The satellite antenna of a crop drone stands on a thin mast, away from the motors' currents. This foot holds the mast upright on one arm root, whose skin mustn't be drilled.
- Datum: the root's axis, 216 mm from the body's centre.
- Root: a rounded box that tapers outward, from about 47 x 38 mm at 7 mm inboard of the datum to about 45 x 37 mm at 7 mm outboard.
- A counterpart grips the root from below. Its M3 bolts stand 34 mm either side of the axis.
- Mast: tube 6 mm in diameter, 150 mm long, its lower end 24 mm above the axis. The antenna on top weighs 42 g.
- Landings at 3 g, sun and spray.
- One per drone, 200 a year.

The foot must fit a section that is neither round nor square and changes along its length. Printing it from PA12 powder gives that shape without a mould, which 200 a year would hardly repay.

The inside follows the root's own taper over 14 mm, so the foot seats on its whole length and can't turn. It stops 0.5 mm above the root's middle plane. That gap lets the two bolts draw it tight. The ears under them are 4 mm thick.

A post 12 mm in diameter and 18 mm high takes the mast in a 6.2 mm bore, with room for adhesive. The bore is blind, so the mast stands on its floor at the right height. At 3 g sideways the antenna pulls with 1.2 N at about 157 mm, or 0.19 N m. At the post's foot that is about 1.2 MPa, little for nylon.

The model, in FreeCAD:

```python
"""Mast foot."""

import FreeCAD as App
import Part
from FreeCAD import Vector
from math import cos, pi, radians, sin, tan

CLEAR = {3: 3.4, 4: 4.5, 5: 5.5}
BOND = 0.1
ROOT_IN, ROOT_BOX, ROOT_BLEND = 104, 100, 214
ROOT_W = 48
ROOT_H = 38
ROOT_CORNER = 4.5
ROOT_D = 36
ROOT_FLARE, ROOT_DRAFT = 0.8, 1
MAST_R = 216
MAST_D = 6
MAST_SEAT = 18
SADDLE_L, SADDLE_WALL, SADDLE_GAP, SADDLE_EAR, SADDLE_BOLT, SADDLE_POST_D = 14, 5, 0.5, 4, 34, 12
MAST_Z = ROOT_H / 2 + SADDLE_WALL


def root_section(x):
    """A section across the root: a box whose sides lean in from the parting, which blends to a circle."""
    run = (x - ROOT_BOX) / (ROOT_BLEND - ROOT_BOX)
    share, lean = run + ROOT_FLARE * run * (1 - run), radians(ROOT_DRAFT)
    cz = ROOT_H / 2 - ROOT_CORNER
    cy = ROOT_W / 2 - ROOT_CORNER / cos(lean) - cz * tan(lean)
    side = Vector(ROOT_W / 2, 0, 0)
    arc = [Vector(cy + ROOT_CORNER * cos(a), cz + ROOT_CORNER * sin(a), 0) for a in (lean, pi / 4, pi / 2)]
    box = [side, (side + arc[0]) * 0.5, *arc, Vector(0, cz + ROOT_CORNER, 0)]
    quarter = [p * (1 - share) + Vector(cos(radians(a)), sin(radians(a)), 0) * (ROOT_D / 2 * share)
               for p, a in zip(box, (0, 12, 24, 42, 60, 90))]
    half = [(p.x, p.y) for p in quarter] + [(-p.x, p.y) for p in quarter[-2::-1]]
    edges = []
    for way in (1, -1):
        for k in range(0, 10, 2):
            a, b, c = [Vector(x, way * y, way * z) for y, z in half[k:k + 3]]
            straight = (b - a).cross(c - a).Length < 1e-6
            edges.append((Part.LineSegment(a, c) if straight else Part.Arc(a, b, c)).toShape())
    return Part.Wire(edges)


# The saddle sits wholly on the blend of the root
root = Part.makeLoft([root_section(x) for x in (ROOT_BOX, (ROOT_BOX + ROOT_BLEND) / 2, ROOT_BLEND)], True, False)
root.translate(Vector(ROOT_IN - MAST_R, 0, 0))

width = ROOT_W + 2 * SADDLE_WALL
half = Part.makeBox(SADDLE_L, width, MAST_Z - SADDLE_GAP, Vector(-SADDLE_L / 2, -width / 2, SADDLE_GAP))
top_sides = [e for e in half.Edges
             if abs(e.CenterOfMass.z - MAST_Z) < 1e-6 and abs(abs(e.CenterOfMass.y) - width / 2) < 1e-6]
half = half.makeFillet(ROOT_CORNER + SADDLE_WALL, top_sides)

ear_width = 2 * SADDLE_BOLT + 10
ears = Part.makeBox(SADDLE_L, ear_width, SADDLE_EAR, Vector(-SADDLE_L / 2, -ear_width / 2, SADDLE_GAP))
half = half.fuse(ears).removeSplitter()
half = half.cut(root)

for y in (SADDLE_BOLT, -SADDLE_BOLT):
    half = half.cut(Part.makeCylinder(CLEAR[3] / 2, MAST_Z, Vector(0, y, 0)))

post = Part.makeCylinder(SADDLE_POST_D / 2, MAST_SEAT, Vector(0, 0, MAST_Z))
post = post.cut(Part.makeCylinder(MAST_D / 2 + BOND, MAST_SEAT, Vector(0, 0, MAST_Z)))

result = half.fuse(post).removeSplitter()
Part.show(result)
```
